- Steadies the nozzle ends of two hand syringes, side by side in a small holder that lies on the table.
- Datum: the middle of the holder, between the syringes.
- Barrels: 16.5 mm across, at 15 mm left and right. They slide in from the front, nozzle first.
- Three upright ribs of 3 mm sheet, 30 mm high, end against this piece at −30, 0 and 30 mm. Each has a tab 10 mm high at mid-height, which passes through and takes a rubber band.
- The thumb's push is taken at the barrels' flanges, elsewhere. Here the barrels only lean sideways.
- Held in a child's hands.
- One in each of 20,000 kits a year.

With no thrust to carry, this is a locating plate: two round holes and three slots in 3 mm laser-cut MDF.

The holes are 16.8 mm. Bought barrels vary a little, and 0.3 mm of play lets them slide through while they still point straight. The slots, 10.2 × 3.2 mm, stand upright for the ribs' tabs. Between each hole and the slots beside it 5 mm of wood remains, and 6.6 mm to the upper and lower edges.

The plate is 30 mm high, like the ribs, so it backs their full ends. At 88 mm long it runs 12.4 mm past the outer slots. Its ends are full half-rounds, which leaves no corner to press into a child's hand.

The part in FreeCAD (millimetres):

```python
"""Holder back."""

import FreeCAD as App
import Part
from FreeCAD import Vector

T = 3  # thin MDF
PLAY = 0.2  # a slot is so much larger than its tab
BARREL_PLAY = 0.3  # a cut seat is so much larger than its bought barrel
TAB_W = 10
SYRINGE_10 = dict(d=16.5, bore=14.5, length=75, flange=(28, 18.5), thumb=18.5, neck=10, home=7.5, offset=0, drag=3)
HOLDER_W = 88
HOLDER_H = 30
RIB_PITCH = 30


def slots(places):
    w, h = T + PLAY, TAB_W + PLAY
    return [Part.makeBox(w, h, T, Vector(x - w / 2, y - h / 2, -T / 2)) for x, y in places]


def holes(places, d):
    return [Part.makeCylinder(d / 2, T, Vector(x, y, -T / 2)) for x, y in places]


def holder_plan():
    r = HOLDER_H / 2
    c = HOLDER_W / 2 - r
    z = -T / 2
    edges = [
        Part.LineSegment(Vector(-c, -r, z), Vector(c, -r, z)).toShape(),
        Part.Arc(Vector(c, -r, z), Vector(c + r, 0, z), Vector(c, r, z)).toShape(),
        Part.LineSegment(Vector(c, r, z), Vector(-c, r, z)).toShape(),
        Part.Arc(Vector(-c, r, z), Vector(-c - r, 0, z), Vector(-c, -r, z)).toShape(),
    ]
    return Part.Face(Part.Wire(edges))


part = holder_plan().extrude(Vector(0, 0, T))
cutters = holes([(-RIB_PITCH / 2, 0), (RIB_PITCH / 2, 0)], SYRINGE_10["d"] + BARREL_PLAY)
cutters += slots([(k * RIB_PITCH, 0) for k in (-1, 0, 1)])

result = part.cut(cutters)
Part.show(result)
```
